- Covers the well on top of a wafer robot's arm link, through which the screws that hold the link to its drive are reached.
- Datum: shoulder axis, top face of the link.
- Well: radius 47 mm round the axis, tapering to radius 20 mm at a point 42 mm toward the elbow.
- Round the well lies a foam strip, 3.5 mm wide and 1.5 mm thick, in a groove 1 mm deep.
- Link: radius 65 mm at the shoulder, tapering to 40 mm at the elbow, 180 mm away. It can be recessed and tapped to suit the lid.
- The forearm's underside sweeps 2.5 mm above the link.
- Load: the foam's push only. Air inside is slightly below room pressure.
- It is wiped with alcohol and stands in ISO class 1 air.
- Two per robot, 600 a year.

With the forearm passing 2.5 mm above, the lid lies flush in a recess of the link, and its screws are countersunk. That also leaves no raised edge for dirt to collect behind when the arm is wiped.

The load is small, so the screws decide the thickness. An M3 countersink is 1.9 mm deep, and 2 mm sheet just holds it.

The outline follows the shoulder with a radius of 58.85 mm and tapers to a square end 72.35 mm from the axis. This leaves room for four screws outside the foam, so none of them opens a leak into the well. The link keeps a 6 mm wall round the recess.

A gap of 0.15 mm all round lets the lid drop in without fitting. It rests on metal once the foam has been squeezed from 1.5 to 1 mm, so the screws can't bow it by overtightening the seal.

It is milled from 6061-T6 sheet and countersunk in the same set-up, then anodised.

The part in build123d (millimetres):

```python
"""Link lid. Its underside is z = 0, 2 mm below the link's top face; the shoulder axis is x = y = 0, and the elbow lies toward +x."""

import math
from build123d import *

CLEAR = {2: 2.4, 2.5: 2.9, 3: 3.4, 4: 4.5, 5: 5.5, 6: 6.6, 8: 9}


def polar(radius, angles, about=(0, 0)):
    return [(about[0] + radius * math.cos(math.radians(a)), about[1] + radius * math.sin(math.radians(a))) for a in angles]


def grid(xs, ys):
    return [(x, y) for x in xs for y in ys]


def both(*sizes):
    return [side * size for size in sizes for side in (-1, 1)]


LID_T, LID_R, LID_END, LID_END_W, LID_CORNER = 2, 59, 72.5, 70, 8
LID_SCREWS = polar(53, both(120)) + grid([67], both(23))
UP = (0, 0, 0)
DOWN = (180, 0, 0)
FRONT = (90, 0, 0)
REAR = (-90, 0, 0)
UNDER = (Align.CENTER, Align.CENTER, Align.MAX)
CUT = Mode.SUBTRACT


def spots(points, level, way=UP):
    """Places on the face at level that looks that way; points are its two other coordinates."""
    axis = 2 if way in (UP, DOWN) else 1 if way in (FRONT, REAR) else 0
    return [Location((*p[:axis], level, *p[axis:]), way) for p in points]


def drill(places, d, depth, point=False):
    with Locations(*places):
        Cylinder(d / 2, depth, align=UNDER, mode=CUT)
        if point:
            with Locations((0, 0, -depth)):
                Cone(0, d / 2, 0.3 * d, align=UNDER, mode=CUT)


def countersink(places, m, depth):
    """For ISO 10642 heads, 2.24 d across."""
    drill(places, CLEAR[m], depth)
    with Locations(*places):
        Cone(m / 2, 1.12 * m, 0.62 * m, align=UNDER, mode=CUT)


def layer(sketch, z0, z1, mode=Mode.ADD):
    extrude(Pos(0, 0, z0) * sketch, z1 - z0, dir=(0, 0, 1), mode=mode)


def rim(builder, end):
    """The outer edges of the lowest (0) or highest (-1) face."""
    return builder.faces().filter_by(Plane.XY).sort_by(Axis.Z)[end].outer_wire().edges()


LID_PLAY = 0.15


def link_lid_outline(inset):
    """Round over the shoulder, tapering to a square end."""
    radius, x, y = LID_R - inset, LID_END - inset, LID_END_W / 2 - inset
    angle = math.degrees(math.atan2(y, x) + math.acos(radius / math.hypot(x, y)))
    low, high = polar(radius, both(angle))
    with BuildSketch() as shape:
        with BuildLine():
            FilletPolyline(low, (x, -y), (x, y), high, radius=LID_CORNER - inset)
            ThreePointArc(high, (-radius, 0), low)
        make_face()
    return shape.sketch


outline = link_lid_outline(LID_PLAY)
thickness = LID_T
screws = LID_SCREWS
m = 3
edge = 0

with BuildPart() as plate:
    layer(outline, 0, thickness)
    if edge:
        chamfer(rim(plate, -1), edge)
    countersink(spots(screws, thickness), m, thickness)

result = plate.part
```
